Rain gets through the seam round a drone's payload hatch and must not reach the camera and electronics below. The hatch rests on a flat plastic sill. Its rear end hooks 3 mm under the hull's edge, which is 8 mm thick there, so it goes in rear end first and tilted. Measured from its front edge, the hatch opening is 144 mm wide at 0, 138 at 140, 110 at 275 and 80 mm at its rear end at 300. The hatch's rim covers the outer 4.5 mm of the sill, and the sill's inner edge lies 9.5 mm inside the opening's outline. Between the two, the hatch's underside is 3.5 mm above the sill. Water should stay outside and run to drain slits in the flanks. The hatch is opened for every flight, so nothing may hold it up or stick to it. 1,000 a year, -20 to 55 °C.

What is needed is a dam, not a seal: the water has a way out at the flanks and only has to be stopped from running inward.

So this is a ring of closed-cell foam, die-cut from 3 mm sheet and stuck to the sill. It stands 0.5 mm short of the hatch's underside, so the shut hatch doesn't press on it, and a hand or a camera that knocks it does no harm.

The ring is 4 mm wide along most of its length. Its inner edge follows the sill's, 9.5 mm inside the opening, and its outer edge lies 5.5 mm inside. That leaves 0.7 to 1 mm to the hatch's rim, and 0.5 mm at the two bends near the rear end, enough for the shut hatch to stand clear. On its way in, tilted by some 15°, the rim does push into the ring's rear end by a good 1 mm. The foam gives by that much and springs back, but it is pushed at every flight, so that end must be stuck down well. Corners are rounded by 6 mm outside and 3 mm inside. In one piece, 289 mm long, it has no joint for water to find.

CAD program (build123d, mm):

```python
"""Hatch coaming. X runs aft and is 60 at the front edge of the hatch opening; Z is 0 on the sill."""

from build123d import *

BRIDGE_TO = 60
HATCH_TO = 360
PAYLOAD_HATCH = [(BRIDGE_TO, 72), (200, 69), (335, 55), (HATCH_TO, 40)]  # X and half width
GUTTER = 5.5
COAMING = (4, 3)


def both_sides(points, grow=0.0):
    """A plan outline from its stations and half widths."""
    return [(x, half + grow) for x, half in points] + [(x, -half - grow) for x, half in reversed(points)]


def payload_hatch_plan(inset):
    return both_sides([(x + inset * ((x == BRIDGE_TO) - (x == HATCH_TO)), half) for x, half in PAYLOAD_HATCH], -inset)


def flat_ring(outline, opening, thick):
    """A frame from the corners (x, y, radius) of its outline and of its opening."""
    with BuildPart() as ring:
        with BuildSketch() as sketch:
            for corners, mode in ((outline, Mode.ADD), (opening, Mode.SUBTRACT)):
                Polygon(*[(x, y) for x, y, _ in corners], align=None, mode=mode)
                for x, y, radius in corners:
                    fillet(sketch.vertices().sort_by_distance((x, y, 0))[0], radius)
        extrude(amount=thick, dir=(0, 0, 1))
    return ring.part


def cornered(points, radius):
    return [(x, y, radius) for x, y in points]


def coaming_cuts():
    return cornered(payload_hatch_plan(GUTTER), 6), cornered(payload_hatch_plan(GUTTER + COAMING[0]), 3)


result = flat_ring(*coaming_cuts(), COAMING[1])
```
